A round bar slides through a slit clamp housing and carries a cutting torch. Something has to keep the bar from turning, and to end its travel.

- Datum: the bar's axis for depth, the housing's middle for length.
- Bar: 16 across, with a keyway 4 wide whose floor lies 6 from the axis. Between its closed ends a square-ended piece has 153 of room, and the bar must travel 105.
- Housing: 54 long. Its slit is 4.5 wide and runs outward from the bar between two ears that reach 21 from the axis.
- The ears must still close on the bar when clamped. Two M5 clamp screws cross the slit at 15 from the axis, at -14 and 15 along it.
- The lower ear can be drilled at -5 and 6 on the same line.
- Load: 1 N m of twist from the torch.
- Grit and rain; 1,000 a year.

A flat key lying in the slit does both jobs, and the slit is already there. It is 3.97 mm thick, so it has 0.03 of play in the keyway, and the 4.5 mm slit keeps 0.53 for the ears to close.

It reaches in to 6.3 mm from the axis, 0.3 clear of the keyway's floor, and is 14 wide, so its outer edge stays inside the ears. At about 7 mm radius, 1 N m becomes 143 N, spread along 48 mm, the length that leaves 105 of travel in the keyway. Mild steel is enough.

The clamp screws pass through two 5.5 mm holes. Two M4 threads between them let screws from below fix the gib to the lower ear only; the upper ear stays free to move. The bar's keyway ends run against the gib's ends as stops.

Sawn bright flat bar, ground on both faces, gives the one dimension that matters. Blackening adds almost no thickness.

CAD program (CadQuery, mm):

```python
"""Gib. Screwed to the housing's lower ear, it runs in the bar's keyway: the bar can't turn, and stops at both ends."""

import cadquery as cq

BAR_D = 16
HOUSING_FROM = 30
HOUSING_TO = 84
EAR_SCREW_AT = 15
EAR_SCREWS = (43, 72)
GIB_T = 3.97
GIB_W = 14
GIB_L = 48
GIB_DEPTH = 2
GIB_SCREWS = (52, 63)
GIB_SCREW_D = 4

GIB_MIDDLE = (HOUSING_FROM + HOUSING_TO) / 2
GIB_IN = BAR_D / 2 - GIB_DEPTH + 0.3
GIB_HOLES = [(x - GIB_MIDDLE, EAR_SCREW_AT) for x in EAR_SCREWS]
GIB_TAPS = [(x - GIB_MIDDLE, EAR_SCREW_AT) for x in GIB_SCREWS]

gib = (
    cq.Workplane("XY", origin=(0, GIB_IN, 0))
    .box(GIB_L, GIB_W, GIB_T, centered=(True, False, False))
    .faces(">Z")
    .workplane(origin=(0, 0, 0))
    .pushPoints(GIB_HOLES)
    .hole(5.5)
    .faces(">Z")
    .workplane(origin=(0, 0, 0))
    .pushPoints(GIB_TAPS)
    .hole(GIB_SCREW_D)
)

result = gib
```
